This axle joins two push-on wheels of a light model car and turns with them. Positions are from the middle of the axle.

- It runs in two plain 2.2 mm holes in 1 mm steel ears, whose outer faces are at ±27.5 mm.
- Each plastic hub has a seat for the end of the axle at ±35 mm. Its last 2 mm of bore is 1.94 mm across, with a flat 0.72 mm from the centre, and must grip lightly. The rest of the bore is 2.04 mm.
- Pupils pull the wheels off by hand, many times a season.
- The tyres run at ±38.1 mm. The worst load is 25 N up on one tyre.
- It carries up to 7.9 mN m from one wheel to the other.
- Dry halls, damp hands.
- Quantity: 4,000 a year.

Bending sets the material. A load of 25 N acts 11 mm outside the ear, and 275 N mm on a 2 mm round is 350 MPa. Bright-drawn C45 carries that, and its surface is smooth enough to run in the ears without turning. Nickel plating keeps rust off.

The rod is cut to 70 mm, so that both hubs reach their seats. Each end is faced and gets a 0.2 mm chamfer to enter the tight part of the bore.

A flat 0.25 mm deep at each end carries the torque, because a grip light enough to pull off by hand should not have to. The flats are 2.6 mm long, a little more than the 2 mm that grips. Both are ground in one set-up, which keeps them in line.

The model, in build123d:

```python
"""Axle."""

from build123d import *

AXLE_D, AXLE_L, AXLE_CHAMFER = 2, 70, 0.2
FLAT_DEPTH, AXLE_FLAT_L = 0.25, 2.6  # a flat at each end carries the torque between axle and wheel

with BuildPart() as axle:
    Cylinder(AXLE_D / 2, AXLE_L)
    chamfer(axle.edges().filter_by(GeomType.CIRCLE), AXLE_CHAMFER)
    with Locations(*[(AXLE_D / 2, 0, end * AXLE_L / 2) for end in (-1, 1)]):
        Box(2 * FLAT_DEPTH, AXLE_D, 2 * AXLE_FLAT_L, mode=Mode.SUBTRACT)

result = axle.part
```
